Holds a display and a push button on the front of a robot. Everything is measured in mm from the centre of the pocket it lies in.

1. Pocket: 60.6 x 106.6, corner radius 4.3, 3 deep. The face should end flush. The pocket's floor has two openings: 44 x 57 centred behind the display, and 24 in diameter centred behind the button.
2. Threads in the pocket's floor: M3 at ±23 across and ±46 up and down. Heads may not stand out.
3. Display: its glass of 37 x 49 shows through, centred 11.5 above the middle. Its larger body, 42 x 55, is fixed behind.
4. Button: M16 thread, 35.5 below the middle, held by a nut from behind. People press it with a thumb, up to 50 N.
5. Black, indoors, no paint to wear off.
6. Yearly need: 500.

A flat plate does all of this, so I cut it from black ABS sheet, 60 x 106 x 3 mm. The colour goes right through, and at 500 a year a cutting program is cheaper than a mould. It has 0.3 mm of play all round in the pocket.

The window is 37.4 x 49.4 mm, which leaves the display 0.2 mm a side and lets its larger body bear on the back. The button's hole is 16.2 mm. Between the two 14 mm of sheet remain, so a thumb's push runs into a solid web and on to the pocket's floor around the button.

The four M3 holes are countersunk to 6.72 mm. The cone takes 1.7 mm of the thickness and leaves 1.3 mm under the head.

The part in build123d (millimetres):

```python
"""Display bezel."""

import math
from typing import NamedTuple
from build123d import *

DOWN = (0, 0, -1)
PITCH = {3: 0.5, 4: 0.7, 5: 0.8, 6: 1.0, 10: 1.0, 12: 1.0, 20: 1.0}  # ISO 261: coarse up to M6, fine from M10
CLEARANCE = {3: 3.4, 4: 4.5, 5: 5.5, 6: 6.6}  # ISO 273 medium
SINK = {3: 6.72, 4: 8.96}  # heads to ISO 10642
DRILL_POINT = 140


class Holes(NamedTuple):
    """Holes of one size: their mouths, the way in, and the depth of the full diameter or of the thread."""
    at: list
    way: tuple
    d: float
    depth: float
    kind: str = "drilled"
    through: bool = True
    counterbore: tuple = (0, 0)
    sink: float = 0
    point: float = DRILL_POINT

    @property
    def core(self):
        return round(self.d - PITCH[self.d], 1) if self.kind == "tapped" else self.d

    @property
    def drilled(self):
        return self.depth + (0 if self.through else 3 * PITCH[self.d] if self.kind == "tapped" else 1 if self.kind == "reamed" else 0)


class Round(NamedTuple):
    """A corner of a profile that an arc leads to; a positive radius turns clockwise."""
    r: float
    z: float
    radius: float


def slope(degrees):
    return math.tan(math.radians(degrees))


BEZEL = (60, 106, 3, 4)
BEZEL_AT = [(side * 23, end * 46, BEZEL[2]) for side in (1, -1) for end in (1, -1)]
BEZEL_HOLES = Holes(BEZEL_AT, DOWN, CLEARANCE[3], BEZEL[2], sink=SINK[3])
SCREEN, SCREEN_UP, BUTTON_UP, BUTTON_HOLE = (37, 49), 11.5, -35.5, 16.2


def chamfered(profile):
    """A profile's corners (r, z); one with a third size is cut off by so much."""
    out = []
    for before, corner, after in zip(profile[-1:] + profile, profile, profile[1:] + profile[:1]):
        if len(corner) == 3 and not isinstance(corner, Round):
            here = Vector(*corner[:2])
            out += [tuple(here + (Vector(*other[:2]) - here).normalized() * corner[2])[:2] for other in (before, after)]
        else:
            out.append(corner)
    return out


def revolved(profile):
    corners = chamfered(profile)
    with BuildPart() as part:
        with BuildSketch(Plane.XZ):
            with BuildLine():
                for a, b in zip(corners[-1:] + corners, corners):
                    if isinstance(b, Round):
                        RadiusArc(a[:2], b[:2], b.radius)
                    elif math.dist(a[:2], b[:2]) > 1e-6:
                        Line(a[:2], b[:2])
            make_face()
        revolve(axis=Axis.Z)
    return part.part


def drill(*sets):
    """Cuts sets of holes into the part that is being built."""
    for holes in sets:
        wide, deep = holes.counterbore
        r, core, end = holes.d / 2, holes.core / 2, holes.drilled
        entry = [(wide / 2, 0), (wide / 2, deep), (r, deep)] if wide else [(holes.sink / 2, 0), (r, holes.sink / 2 - r)] if holes.sink else [(r, 0)]
        floor = [(r, end), (0, end)] if holes.through else [(r, holes.depth), (core, holes.depth), (core, end), (0, end + core / slope(holes.point / 2))]
        tool = revolved([(0, 0), *entry, *floor])
        add([Location(Plane(p, z_dir=holes.way)) * tool for p in holes.at], mode=Mode.SUBTRACT)


def bezel_blank():
    with BuildSketch() as sketch:
        RectangleRounded(BEZEL[0], BEZEL[1], BEZEL[3])
        with Locations((0, SCREEN_UP)):
            Rectangle(SCREEN[0] + 0.4, SCREEN[1] + 0.4, mode=Mode.SUBTRACT)
        with Locations((0, BUTTON_UP)):
            Circle(BUTTON_HOLE / 2, mode=Mode.SUBTRACT)
    return sketch.sketch


with BuildPart() as part:
    extrude(bezel_blank(), BEZEL[2])
    drill(BEZEL_HOLES)

result = part.part
```
